In a drone's steering, a servo horn pushes and pulls a tilting ring through this short link. The link also has to keep that ring from being dragged round by the bearing on it.

- Distance between the two joints: 10 mm.
- Horn end: turns on a fixed brass bush, 2.96 mm outside and 4.4 mm long, between two shoulders. It may turn but not lean.
- Ring end: holds the race of a bought ball joint, 5 mm outside and 2 mm wide, bonded in. The ball's spacer cones are 3.8 mm across, and the link must be able to lean 16.3 degrees on them.
- Load: 37.6 N along the link, which is the servo's stall torque of 0.5 N m on a 13.3 mm horn.
- Moves constantly in flight, and gets wet.
- 300 are needed a year.

Two different ends follow from the job. The ring end swivels, while the horn end is a long bearing that holds the link square and so stops the ring from turning.

I mill it from 7075 and have it anodised, as the bare alloy would corrode where it runs wet on the brass bush. Both bores are to size after anodising. The horn end is a boss 5.6 mm in diameter and 4.3 mm long, reamed to 3 mm. On the 4.4 mm bush that leaves 0.1 mm of end float, so the clamped bush never pinches the link.

The rest is only 2 mm thick, as wide as the ball's race, which leaves room for the lean. The eye is 6.6 mm outside with a 5.03 mm bore, the 0.03 being the gap for the bond. Its two walls make the weakest section: 37.6 N over 3.1 mm² is 12 MPa. A 3 mm waist joins the ends, with 2.1 mm fillets that a small cutter can follow.

The part in build123d (millimetres):

```python
"""Guide link."""

from typing import NamedTuple
from build123d import *

BOND = 0.03  # gap for retaining compound
PITCH = {2: 0.4, 2.5: 0.45, 3: 0.5, 4: 0.7}
LEAD_IN = 0.3
SWASH_Z = 13.5
CONTROL_DROP = 3.5
EYE_D = 5
EYE_W = 4.4
LINK_T, LINK_EYE_D, LINK_BOSS_D, LINK_WAIST, BUSH_D = 2, 6.6, 5.6, 3, 3
SERVO_LINK_L = SWASH_Z - CONTROL_DROP
UP = (Align.CENTER, Align.CENTER, Align.MIN)
FROM_LEFT = (Align.MIN, Align.CENTER)


class Bore(NamedTuple):
    """A hole from a point on a face: drilled, reamed, tapped through, tapped blind, or flat-bottomed; lead is the chamfer at its mouth."""
    at: tuple
    along: tuple
    d: float
    depth: float
    kind: str = "drill"
    lead: float = 0


def facing(point, direction):
    """A place whose z points along the direction."""
    return Plane(point, z_dir=direction).location


def cut_bores(bores):
    for b in bores:
        with Locations(facing(b.at, b.along)):
            Cylinder(b.d / 2, b.depth, align=UP, mode=Mode.SUBTRACT)
            if b.kind == "blind tap":
                Cylinder((b.d - PITCH[b.d]) / 2, b.depth + 3 * PITCH[b.d], align=UP, mode=Mode.SUBTRACT)
            if b.lead:
                Cone(b.d / 2 + b.lead, b.d / 2, b.lead, align=UP, mode=Mode.SUBTRACT)


LINK_BOSS_W = EYE_W - 0.1


def link_bores(length, pinned):
    eyes = [Bore((x, 0, LINK_T / 2), (0, 0, -1), EYE_D + BOND, LINK_T, "ream", LEAD_IN) for x in (0, length)]
    return [Bore((0, 0, LINK_BOSS_W / 2), (0, 0, -1), BUSH_D, LINK_BOSS_W, "ream", LEAD_IN), eyes[1]] if pinned else eyes


length = SERVO_LINK_L
pinned = True

first = LINK_BOSS_D if pinned else LINK_EYE_D
with BuildPart() as part:
    with BuildSketch() as plan:
        Circle(first / 2)
        with Locations((length, 0)):
            Circle(LINK_EYE_D / 2)
        Rectangle(length, LINK_WAIST, align=FROM_LEFT)
        fillet(plan.vertices().filter_by(lambda v: abs(abs(v.Y) - LINK_WAIST / 2) < 0.01), 2.1)
    extrude(amount=LINK_T / 2, both=True)
    if pinned:
        Cylinder(LINK_BOSS_D / 2, LINK_BOSS_W)
    cut_bores(link_bores(length, pinned))

result = part.part
```
